Cover the motor that stands on a robot's turret, against knocks and splashes, in a place where people work close by. From the turning axis and the deck's top, the motor is 110 mm square, centred 37 mm behind and 85 mm to the left, and ends 177 mm up; M4 threads wait at three spots: 99 mm behind, 37 mm right and 67 mm up, facing rearward; 2 mm ahead, 37 mm right and 221 mm up, facing upward; and 14 mm behind, 159 mm left and 115 mm up, facing left. An upright wall of the turret, 30 to 45 mm right of the axis, stands just inside the cover's edge and closes that side. A front cover meets this one in a plane 18 mm ahead of the axis, and a fixed 19 mm harness leaves rearward, 7 mm right and 92 mm up; the cover, 400 a year, must come off to the left with the harness in place.

Coming off to the left means a shell that is open on the right, about 206 mm deep. It is vacuum-formed from 8 mm green ABS, since a mould with a core of that depth would be dear at 400 a year. Even with two pairs of front and rear covers formed as one piece, foot to foot, the sheet stretches from about 1,270 to 3,530 cm², or 2.8 times. So 8 mm leaves about the 3 mm of wall drawn here, on average and less in the far corners; 3 mm sheet would leave only 1.1 mm. Drawn into a hollow mould, the wall stays thicker near the open edge, where the rear and top threads leave room for only 3 mm. So a strip 15 mm wide inside that edge is milled to 3 mm when the shell is trimmed.

The rear wall leans by 1.2° and the top by 7°, so the shell leaves its mould in the direction in which it is later taken off. Edges are generous, 80 mm at the top rear, narrowing to 64 mm at the far side, and 36 mm round that side, because sheet thins in tight corners.

The harness stays put, so its opening can't be a closed hole. A slot 22 mm wide runs from the harness to the open right edge. A foam grommet 72 mm high, 56 mm wide and 10 mm thick, slit to go round the harness, is stuck on over the slot to keep splashes out. Three 4.5 mm holes meet the threads. The shell stops 2 mm above the deck and 0.5 mm short of the front cover's plane.

The model, in build123d:

```python
"""J1 motor cover. The origin is on the turning axis, 533 mm below the deck's top; x points ahead, y left and z up."""

import math
from dataclasses import dataclass
from functools import cache
from build123d import *

TOP = Location()
SIDE = Plane.XZ.location
END = Plane.YZ.location
LEAD_IN, DRAFT = 0.5, 1.2  # chamfer of a pilot, least draft in degrees
METRIC = {3: (0.5, 3.4, 6, 5.5, 2.5), 4: (0.7, 4.5, 8, 7, 3), 5: (0.8, 5.5, 10, 8.5, 4), 6: (1, 6.6, 11, 10, 5),
          8: (1.25, 9, 15, 13, 6), 10: (1.5, 11, 18, 16, 8), 12: (1.75, 13.5, 20, 18, 10), 16: (2, 17.5, 26, 24, 14)}


def polar(radius, angle, about=(0, 0)):
    return about[0] + radius * math.cos(math.radians(angle)), about[1] + radius * math.sin(math.radians(angle))


def up(level):
    return Pos(0, 0, level)


def outline(corners, at=TOP):
    """A face with the corners (u, v) or (u, v, radius)."""
    spots, edges, runs = [Vector(c[0], c[1]) for c in corners], [], []
    for k, corner in enumerate(corners):
        here, radius = spots[k], corner[2] if len(corner) > 2 else 0
        back, on = (spots[k - 1] - here).normalized(), (spots[(k + 1) % len(spots)] - here).normalized()
        half = math.radians(back.get_angle(on)) / 2
        reach = radius / math.tan(half)
        runs.append((here + back * reach, here + on * reach, radius and here + (back + on).normalized() * (radius / math.sin(half) - radius)))
    for (_, last, _), (start, end, crown) in zip(runs[-1:] + runs, runs):
        edges.append(Edge.make_line(last, start))
        if crown != 0:
            edges.append(Edge.make_three_point_arc(start, crown, end))
    face = Face(Wire(edges))
    return at * (face if face.normal_at().Z > 0 else -face)


def pad(u0, u1, v0, v1, radius=0, at=TOP):
    return outline([(u0, v0, radius), (u1, v0, radius), (u1, v1, radius), (u0, v1, radius)], at)


def wrapped(circles, at=TOP):
    """A face stretched round the circles (u, v, radius), listed anticlockwise."""
    normals, edges = [], []
    for (u, v, r), (p, q, s) in zip(circles, circles[1:] + circles[:1]):
        normals.append(math.degrees(math.atan2(q - v, p - u) - math.acos((r - s) / math.hypot(p - u, q - v))))
    for k, (u, v, r) in enumerate(circles):
        start, sweep, (p, q, s) = normals[k - 1], (normals[k] - normals[k - 1]) % 360, circles[(k + 1) % len(circles)]
        edges.append(Edge.make_three_point_arc(*(polar(r, start + sweep * f, (u, v)) for f in (0, 0.5, 1))))
        edges.append(Edge.make_line(polar(r, normals[k], (u, v)), polar(s, normals[k], (p, q))))
    return at * Face(Wire(edges))


def prism(face, start, end, taper=0, mode=Mode.ADD):
    """Extrudes a face from one level above its plane to another."""
    normal = face.normal_at()
    return extrude(Pos(normal * start) * face, abs(end - start), dir=normal * math.copysign(1, end - start), taper=taper, mode=mode)


@dataclass(frozen=True)
class Holes:
    """Like holes in one face: their mouths, the way out of the metal, and steps (diameter, depth) from the mouth inward."""
    kind: str
    mouths: list
    out: Vector
    steps: tuple
    through: bool = False
    size: float = 0
    sunk: float = 0
    pitch: float = 0

    @property
    def seats(self):
        return [Plane(mouth - self.out * self.sunk, z_dir=self.out).location for mouth in self.mouths]

    def section(self):
        points, top = [(0, 0)], 0
        for d, depth in self.steps:
            lead = {"bored": LEAD_IN, "countersunk": 0.62 * self.size - (d - self.size) / 2}.get(self.kind, 0) * (top == 0)
            points += [(d / 2 + lead, 0), (d / 2, -lead)] if lead else [(d / 2, -top)]
            points.append((d / 2, -depth))
            top = depth
        drill_point = 0 if self.through or self.kind == "bored" else d / 2 / math.tan(math.radians(70))
        return points + [(0, -top - drill_point)]

    def threads(self):
        return [{"male": False, "d": self.size, "pitch": self.pitch, "from": mouth, "to": mouth - self.out * self.steps[0][1]} for mouth in self.mouths]


def on(frame, level, way, points=((0, 0),)):
    """Mouths on the frame's face at that level, which looks up (1) or down (-1) its z."""
    return [(frame * Pos(u, v, level)).position for u, v in points], Plane(frame).z_dir * way


def clear(where, size, depth, sunk=0, spot_face=0):
    _, hole, counterbore, _, _ = METRIC[size]
    return Holes("drilled", *where, ((spot_face or counterbore, sunk),) * bool(sunk) + ((hole, depth),), True, size, sunk)


def cut(*groups):
    for holes in groups:
        cutter = Solid.revolve(outline(holes.section(), SIDE), 360, Axis.Z)
        add([Plane(mouth, z_dir=holes.out).location * cutter for mouth in holes.mouths], mode=Mode.SUBTRACT, clean=False)


SEAM = 0.5
DECK_TOP = 533
HARNESS = 19
HARNESS_EXIT = (-7, 625)
COVER_WALL, COVER_Y, COVER_FOOT, COVER_SEAM, COVER_EDGE = 3, (-44, 162), DECK_TOP + 2, 18, 36
COVER_REAR, COVER_FRONT, COVER_TOP, COVER_ROUNDS, COVER_LEANS = -102, 197, 758, (80, 92), (DRAFT, 4.5, 7)  # leans: rear, front, top


def on_cover(face, along, wall=COVER_WALL, y=-37):
    """A frame on the shoulder cover's rear (0), front (1) or top (2) face, z outward."""
    lean = math.radians(COVER_LEANS[face])
    way = [Vector(-1, 0, 0), Vector(1, 0, 0), Vector(0, 0, 1)][face]
    spot = [Vector(COVER_REAR, y, along), Vector(COVER_FRONT, y, along), Vector(along, y, COVER_TOP)][face]
    normal = way * math.cos(lean) + Vector(0, math.sin(lean), 0)
    return Plane(spot - way * (y - COVER_Y[0]) * math.tan(lean) - normal * wall, z_dir=normal).location


COVER_POSTS = {"front": [(1, 578), (2, 40), (2, 90)], "rear": [(0, 600), (2, 2)]}
COVER_SIDE_SCREWS = {"front": [(36, 556), (36, 605)], "rear": [(-14, 648)]}


def harness_slot():
    """Open to the cover's edge, so that the cover comes off with the harness in place."""
    return wrapped([(*HARNESS_EXIT, HARNESS / 2 + 1.5), (COVER_Y[0] - 2, HARNESS_EXIT[1], HARNESS / 2 + 1.5)], END)


def cover_holes(half):
    wall = COVER_WALL + 0.15  # a little more than the wall, so that the holes are cut right through it
    return [clear(on(SIDE, COVER_WALL - COVER_Y[1] - wall, -1, COVER_SIDE_SCREWS[half]), 4, wall), *(clear(on(on_cover(*post), wall, 1), 4, wall) for post in COVER_POSTS[half])]


@cache
def shoulder_cover_body(wall):
    sections = []
    for y in (COVER_Y[0] - 15, COVER_Y[1] - wall):
        rear, front, top = ((y - COVER_Y[0]) * math.tan(math.radians(a)) + wall / math.cos(math.radians(a)) for a in COVER_LEANS)
        rounds = [r - wall - (y - COVER_Y[0]) * 0.08 for r in COVER_ROUNDS]
        sections.append(outline([(COVER_REAR + rear, COVER_FOOT - 20), (COVER_FRONT - front, COVER_FOOT - 20),
                                 (COVER_FRONT - front, COVER_TOP - top, rounds[1]), (COVER_REAR + rear, COVER_TOP - top, rounds[0])], SIDE * up(-y)))
    with BuildPart() as body:
        loft(sections, ruled=True)
        fillet([e for e in body.faces().sort_by(Axis.Y)[-1].edges() if e.center().Z > COVER_FOOT], COVER_EDGE - wall)
    return body.part


def shoulder_cover(x0, x1, holes):
    with BuildPart() as cover:
        add(shoulder_cover_body(0))
        add(shoulder_cover_body(COVER_WALL), mode=Mode.SUBTRACT)
        prism(pad(x0, x1, COVER_Y[0], COVER_Y[1] + 10), COVER_FOOT, COVER_TOP + 10, mode=Mode.INTERSECT)
        cut(*holes)
    return cover.part


with BuildPart() as cover:
    add(shoulder_cover(COVER_REAR - 10, COVER_SEAM - SEAM, cover_holes("rear")))
    prism(harness_slot(), COVER_REAR - 1, COVER_REAR + COVER_WALL + 3, mode=Mode.SUBTRACT)

result = cover.part
```
